- Closes a micro servo's gear room, holds the output bearing and mounts the servo. 60,000 a year, -20 to 60 °C.
- Datum: centre of the lower rim, z up. It stands on a case of 22.8 x 12 mm. The gear deck's rim, up to z = 0.85, centres it, with ends of 5.12 mm radius at x = ±5.4, 5.22 mm round the output.
- Bearing 5 x 8 x 2 mm at x = -5.4, underside at z = 6.95, up to 70 N sideways. A 4.95 mm spline leaves upward and is free for the arm from z = 9.9.
- Gear pin, 1 mm, at x = 0.6, ends at z = 8.35. It must lie within a 0.04 mm zone from the bearing.
- Output wheel: 9.44 mm across, z = 3.4 to 6.85. Its lug, 5.1 mm in radius and 37° wide, points to -x at mid-travel and must stop at ±110° under 0.216 N m.
- Pin gears: 9.62 mm across up to z = 3.25, then 3.67 mm up to z = 6.9.
- Under the output wheel, on its axis: a wheel 9.84 mm across, z = 1.05 to 1.85.
- Motor pinion at x = 5.6: 2.5 mm across, up to z = 1.45.
- Mounting plate's top at z = 2.1, with a cut-out of 23.8 x 12.4 mm and 2.5 mm holes at x = ±14.45.
- Four 1.2 mm screws from below at (±9.9, ±4.5), tips at z = 3.25.
- Label on top, 6.5 x 9.5 x 0.15 mm.

So many seats and steps in one piece call for moulding, and the bearing load and the tabs for a stiff plastic: PA6 with 30% glass.

The roof follows the gears. It is low over the label, and rises to a boss at z = 9.9 only round the bearing and pin. The gear room leaves side walls of about 0.7 to 0.85 mm, and only 0.54 mm in the low lobe round the last pinion.

The bearing's outer ring slides into an 8.02 mm seat 2 mm deep, with 0.02 mm of play and 0.1 mm of float above. A moulded pin seat could wander with shrinkage, so it is drilled and reamed to 1.01 mm in a jig that stands in the bearing's seat.

Two stops hang beside the output wheel at a radius of 4.8 mm. They clear its teeth by 0.08 mm and catch 0.3 mm of the lug.

The tabs are 1.6 mm thick. The screws form their own threads in 1 mm holes, so no inserts are needed.

CAD program (CadQuery, mm):

```python
"""Top cover."""

from math import cos, radians, sin, sqrt, tan
import cadquery as cq

BODY_L, BODY_W, BODY_H = 22.8, 12, 25.4
CORNER_R = 1
BASE_H, CASE_H = 4.2, 11.3  # bottom cover and middle case
COVER_Z = BASE_H + CASE_H
COVER_H = BODY_H - COVER_Z
DRAFT, CORE_DRAFT = 1, 0.5
INSIDE_R = 0.2  # inside corners of the mouldings
REBATE_DEPTH = 0.85
SCREW_X, SCREW_Y = 9.9, 4.5
SCREW_CLEAR_D, SCREW_PILOT_D, SCREW_PILOT_DEPTH = 1.4, 1, 5.2
SCREW_PLACES = [(sx * SCREW_X, sy * SCREW_Y) for sx in (-1, 1) for sy in (-1, 1)]
OUTPUT_WHEEL_TEETH = 29
FACE = [0.8, 0.8, 1.25, 3.45]  # of the four wheels
CENTRES = 6
OUT_X = -5.4
PIN_X = OUT_X + CENTRES
PIN_D = 1
WHEEL_GAP = 0.15
STOP_ANGLE = 110
DECK_T = 0.8
DECK_Z = COVER_Z - REBATE_DEPTH
PIN_PILOT_D, PIN_PILOT_DEPTH, PIN_LEAD_IN = 0.9, 0.8, 0.15  # the pilot goes on beyond the pin's reamed seat
FIRST_Z = DECK_Z + DECK_T + WHEEL_GAP
SECOND_Z = FIRST_Z + FACE[0] + WHEEL_GAP
THIRD_Z = SECOND_Z + FACE[1] + WHEEL_GAP
OUTPUT_Z = THIRD_Z + FACE[2] + WHEEL_GAP
BEARING_D = 8
BEARING_W = 2
SHOULDER_H = 0.1
BEARING_Z = OUTPUT_Z + FACE[3] + SHOULDER_H
LUG_TEETH = 3
LUG_HALF_ANGLE = 180 * LUG_TEETH / OUTPUT_WHEEL_TEETH
TAB_SPAN, TAB_R, TAB_HOLE_D, TAB_HOLE_PITCH = 32.8, 0.5, 2.5, 28.9  # for a cut-out of 23.8 x 12.4
TAB_Z, TAB_T, ROOF_H, LOBE_H, LEDGE_H = 2.1, 1.6, 6.4, 8, 8.8
ROOF_T = 0.95
ROOF_END_R = 1
BOSS_R, PIN_LOBE_R, LOBE_R, LEDGE_R = 5.9, 1.3, 2.5, 6.3
BOSS_BLEND_R, EDGE_R, FOOT_R = 0.3, 0.25, 0.15
RING_D, RING_DEPTH, SHAFT_HOLE_D = 7.4, 0.1, 5.2
GATE_X, GATE_DIMPLE_D, GATE_PIP_D, GATE_DEPTH = OUT_X + 5.1, 1.9, 1.4, 0.15
LABEL_X, LABEL_L, LABEL_W, LABEL_T = 6.9, 6.5, 9.5, 0.15
LABEL_SMALL_R, LABEL_LARGE_R, LABEL_PLAY = 0.4, 1.3, 0.1
GEAR_ROOM_R, LUG_ROOM_R, PINION_ROOM_R = 5.15, 5.25, 1.95
STOP_R, STOP_T, STOP_LEAD_IN = 4.8, 1, 0.3  # two stops stand beside the output wheel's teeth
BEARING_PLAY, BEARING_FLOAT, BEARING_LEAD_IN = 0.02, 0.1, 0.2
BEARING_RELIEF_D, BEARING_RELIEF_H = 6.4, 0.1  # clears the inner ring
CEILING_H = BEARING_Z + BEARING_FLOAT - COVER_Z
PIN_SEAT_D, PIN_SEAT_DEPTH = PIN_D + 0.01, 1.4
DRILL_POINT = 0.25  # at the end of that seat's pilot


def sector(centre, inner_r, outer_r, half_angle):
    """Part of a ring."""
    c, s = cos(radians(half_angle)), sin(radians(half_angle))
    return (
        cq.Workplane(origin=centre)
        .moveTo(inner_r * c, -inner_r * s)
        .threePointArc((inner_r, 0), (inner_r * c, inner_r * s))
        .lineTo(outer_r * c, outer_r * s)
        .threePointArc((outer_r, 0), (outer_r * c, -outer_r * s))
        .close()
    )


def label_outline(margin=0):
    return (
        cq.Sketch()
        .rect(LABEL_L + 2 * margin, LABEL_W + 2 * margin)
        .vertices(">X").fillet(LABEL_LARGE_R + margin)
        .reset()
        .vertices("<X").fillet(LABEL_SMALL_R + margin)
        .reset()
    )


stop_z = OUTPUT_Z + WHEEL_GAP - COVER_Z
foot_r = PIN_LOBE_R - (LOBE_H - ROOF_H) * tan(radians(DRAFT)) + FOOT_R

# skirt, mounting tabs and gear house
skirt = cq.Sketch().rect(BODY_L, BODY_W).vertices().fillet(CORNER_R).reset()
tabs = cq.Sketch().rect(TAB_SPAN, BODY_W).vertices().fillet(TAB_R).reset()
house = cq.Sketch().rect(BODY_L, BODY_W).vertices("<X").fillet(CORNER_R).reset()
cover = (
    cq.Workplane()
    .placeSketch(skirt)
    .extrude(TAB_Z)
    .union(cq.Workplane(origin=(0, 0, TAB_Z)).placeSketch(tabs).extrude(TAB_T, taper=DRAFT))
    .union(cq.Workplane(origin=(0, 0, TAB_Z)).placeSketch(house).extrude(ROOF_H - TAB_Z, taper=DRAFT))
)
cover = cover.edges(">Z").edges(">X").fillet(ROOF_END_R)

# lobe over the last pinion, and the ledge that joins it to the boss
lobe = cq.Workplane(origin=(PIN_X, 0, ROOF_H)).circle(LOBE_R).extrude(LOBE_H - ROOF_H, taper=DRAFT)
cover = cover.union(lobe).edges(">Z").fillet(EDGE_R)
cover = cover.edges(cq.selectors.NearestToPointSelector((PIN_X, 0, ROOF_H))).fillet(FOOT_R)
# blend at the foot of the pin's lobe
blend = (
    cq.Sketch()
    .push([(foot_r / 2, FOOT_R / 2)])
    .rect(foot_r, FOOT_R)
    .reset()
    .push([(foot_r, FOOT_R)])
    .circle(FOOT_R + 0.01, mode="s")
    .reset()
)
cover = cover.union(
    cq.Workplane("XZ", origin=(PIN_X, 0, LOBE_H)).placeSketch(blend).revolve(360, (0, 0, 0), (0, 1, 0))
)
ledge = (
    cq.Sketch()
    .push([(PIN_X, 0)])
    .circle(LOBE_R - EDGE_R / 2)
    .reset()
    .push([(OUT_X, 0)])
    .circle(LEDGE_R, mode="i")
    .reset()
    .clean()
)
cover = cover.union(
    cq.Workplane(origin=(0, 0, ROOF_H)).placeSketch(ledge).extrude(LEDGE_H - ROOF_H, taper=DRAFT)
)
cover = cover.edges(">Z").fillet(EDGE_R / 2)

# boss over the output gear, with the lobe that seats the pin
boss_reach, pin_reach = BOSS_R + BOSS_BLEND_R, PIN_LOBE_R + BOSS_BLEND_R
blend_x = (CENTRES**2 + boss_reach**2 - pin_reach**2) / (2 * CENTRES)
blend_y = sqrt(boss_reach**2 - blend_x**2)
boss_x, boss_y = blend_x * BOSS_R / boss_reach, blend_y * BOSS_R / boss_reach
lobe_x = CENTRES + (blend_x - CENTRES) * PIN_LOBE_R / pin_reach
lobe_y = blend_y * PIN_LOBE_R / pin_reach
boss = (
    cq.Workplane(origin=(OUT_X, 0, ROOF_H))
    .moveTo(boss_x, boss_y)
    .threePointArc((-BOSS_R, 0), (boss_x, -boss_y))
    .tangentArcPoint((lobe_x, -lobe_y), relative=False)
    .threePointArc((CENTRES + PIN_LOBE_R, 0), (lobe_x, lobe_y))
    .tangentArcPoint((boss_x, boss_y), relative=False)
    .close()
    .extrude(COVER_H - ROOF_H, taper=DRAFT)
)
cover = cover.union(boss).edges(">Z").fillet(EDGE_R)
cover = cover.cut(
    cq.Workplane(obj=cq.Solid.makeCone(
        (RING_D - RING_DEPTH) / 2, (RING_D + RING_DEPTH) / 2, RING_DEPTH,
        cq.Vector(OUT_X, 0, COVER_H - RING_DEPTH),
    ))
)
cover = cover.copyWorkplane(cq.Workplane(origin=(OUT_X, 0, COVER_H))).hole(SHAFT_HOLE_D)

# gate dimple, label recess and mounting holes
dimple = (
    cq.Workplane("XZ", origin=(GATE_X, 0, COVER_H))
    .polyline([
        (GATE_PIP_D / 2, 0.05),
        (GATE_PIP_D / 2 + 0.03, -GATE_DEPTH),
        (GATE_DIMPLE_D / 2 - 0.03, -GATE_DEPTH),
        (GATE_DIMPLE_D / 2, 0.05),
    ])
    .close()
    .revolve(360, (0, 0, 0), (0, 1, 0))
)
label = (
    cq.Workplane(origin=(LABEL_X, 0, ROOF_H - LABEL_T))
    .placeSketch(label_outline(LABEL_PLAY))
    .extrude(LABEL_T)
)
cover = cover.cut(dimple).cut(label)
cover = (
    cover.copyWorkplane(cq.Workplane(origin=(0, 0, COVER_H)))
    .rarray(TAB_HOLE_PITCH, 1, 2, 1)
    .hole(TAB_HOLE_D)
)

# gear room; its mouth locates on the deck's rim
room = (
    cq.Workplane()
    .slot2D(2 * GEAR_ROOM_R - 2 * OUT_X, 2 * GEAR_ROOM_R)
    .extrude(ROOF_H - ROOF_T, taper=CORE_DRAFT)
    .edges(">Z")
    .fillet(INSIDE_R)
)
lug_room = cq.Workplane(origin=(OUT_X, 0, 0)).circle(LUG_ROOM_R).extrude(CEILING_H, taper=CORE_DRAFT)
cover = cover.cut(room).cut(lug_room)

# a wall hangs down beside the output wheel; the last pinion's room parts it into the two stops
stops = sector(
    (OUT_X, 0, stop_z), STOP_R, STOP_R + STOP_T, 180 - STOP_ANGLE - LUG_HALF_ANGLE
).extrude(CEILING_H - stop_z)
stop_lead_in = cq.Solid.makeCone(
    STOP_R + STOP_LEAD_IN / 2, STOP_R - STOP_LEAD_IN / 2, 2 * STOP_LEAD_IN, cq.Vector(OUT_X, 0, stop_z)
)
pinion_room = cq.Solid.makeCone(
    PINION_ROOM_R + CEILING_H * tan(radians(CORE_DRAFT)), PINION_ROOM_R, CEILING_H, cq.Vector(PIN_X, 0, 0)
)
cover = (
    cover.union(stops)
    .cut(cq.Workplane(obj=stop_lead_in))
    .cut(cq.Workplane(obj=pinion_room))
)

# seats of bearing and pin, pilot holes of the case screws
cover = (
    cover.copyWorkplane(cq.Workplane("back", origin=(OUT_X, 0, CEILING_H)))
    .pushPoints([(0, 0)])
    .cskHole(BEARING_D + BEARING_PLAY, BEARING_D + 2 * BEARING_LEAD_IN, 90, BEARING_W)
    .pushPoints([(0, 0)])
    .hole(BEARING_RELIEF_D, BEARING_W + BEARING_RELIEF_H)
)
cover = (
    cover.copyWorkplane(cq.Workplane("back", origin=(PIN_X, 0, CEILING_H)))
    .pushPoints([(0, 0)])
    .cskHole(PIN_SEAT_D, PIN_SEAT_D + 2 * PIN_LEAD_IN, 90, PIN_SEAT_DEPTH)
    .pushPoints([(0, 0)])
    .hole(PIN_PILOT_D, PIN_SEAT_DEPTH + PIN_PILOT_DEPTH - DRILL_POINT)
)
drill_point = cq.Solid.makeCone(
    PIN_PILOT_D / 2, 0, DRILL_POINT,
    cq.Vector(PIN_X, 0, CEILING_H + PIN_SEAT_DEPTH + PIN_PILOT_DEPTH - DRILL_POINT),
)
cover = cover.cut(cq.Workplane(obj=drill_point))
cover = (
    cover.copyWorkplane(cq.Workplane("back"))
    .pushPoints(SCREW_PLACES)
    .cskHole(SCREW_PILOT_D, SCREW_CLEAR_D, 60, SCREW_PILOT_DEPTH)
)

result = cover
```
